The pedal of a foot-pumped lift table ends in a bare steel rod, and a shoe slides off it. Design a cover.
- The rod is 16 mm in diameter with a square-cut end, and straight for the last 110 mm.
- A foot presses across it with up to 400 N, about 60 times for each full lift. Now and then someone stands on it with 750 N.
- Soles and rod may be oily.
- It must stay on without tools or glue, and go on by hand at the end of assembly.
- No sharp rod end may be left exposed.
- We need 2,000 a year, in black.

Rubber gives the sole something to bite on, and NBR stands the oil. A moulded sleeve can also hold itself: its bore is 15 mm, so it stretches by 1 mm over the rod and grips it.

It covers 100 mm of the rod and has a 4 mm closed end over the cut edge. Without an opening there, trapped air would push the sleeve back off, so the end has a 4 mm vent.

The outside is 26 mm at the open end and tapers by 0.6 degrees to leave the mould. Fourteen shallow flutes run lengthwise, across the direction in which a shoe slips. They follow the taper, so they don't lock in the mould, and stop 4 mm short of the open end, where a plain band resists tearing. The core that forms the bore carries the pin for the vent.

CAD program (FreeCAD, mm):

```python
"""Grip. Stretched over the rod's end, which lies at z = 0."""

import math

import FreeCAD as App
import Part
from FreeCAD import Vector

GRIP_D, GRIP_L, GRIP_END, GRIP_BORE, GRIP_DRAFT, GRIP_VENT, FLUTES, FLUTE_R = 26, 104, 4, 15, 0.6, 4, 14, 1.2

draft = math.radians(GRIP_DRAFT)

flute = Part.makeCylinder(
    FLUTE_R,
    GRIP_L,
    Vector(GRIP_D / 2, 0, 2 * GRIP_END - GRIP_L),
    Vector(-math.sin(draft), 0, math.cos(draft)),
)
flutes = [flute.rotated(Vector(0, 0, 0), Vector(0, 0, 1), (180 + 360 * i) / FLUTES) for i in range(FLUTES)]
bore = Part.makeCylinder(GRIP_BORE / 2, GRIP_L, Vector(0, 0, -GRIP_L))
vent = Part.makeCylinder(GRIP_VENT / 2, 4 * GRIP_END, Vector(0, 0, -2 * GRIP_END))

grip = Part.makeCone(
    GRIP_D / 2,
    GRIP_D / 2 - GRIP_L * math.tan(draft),
    GRIP_L,
    Vector(0, 0, GRIP_END - GRIP_L),
)
grip = grip.makeFillet(3, [e for e in grip.Edges if e.BoundBox.ZMin > 0])
grip = grip.cut(flutes).cut(bore).cut(vent)

result = grip
Part.show(result)
```
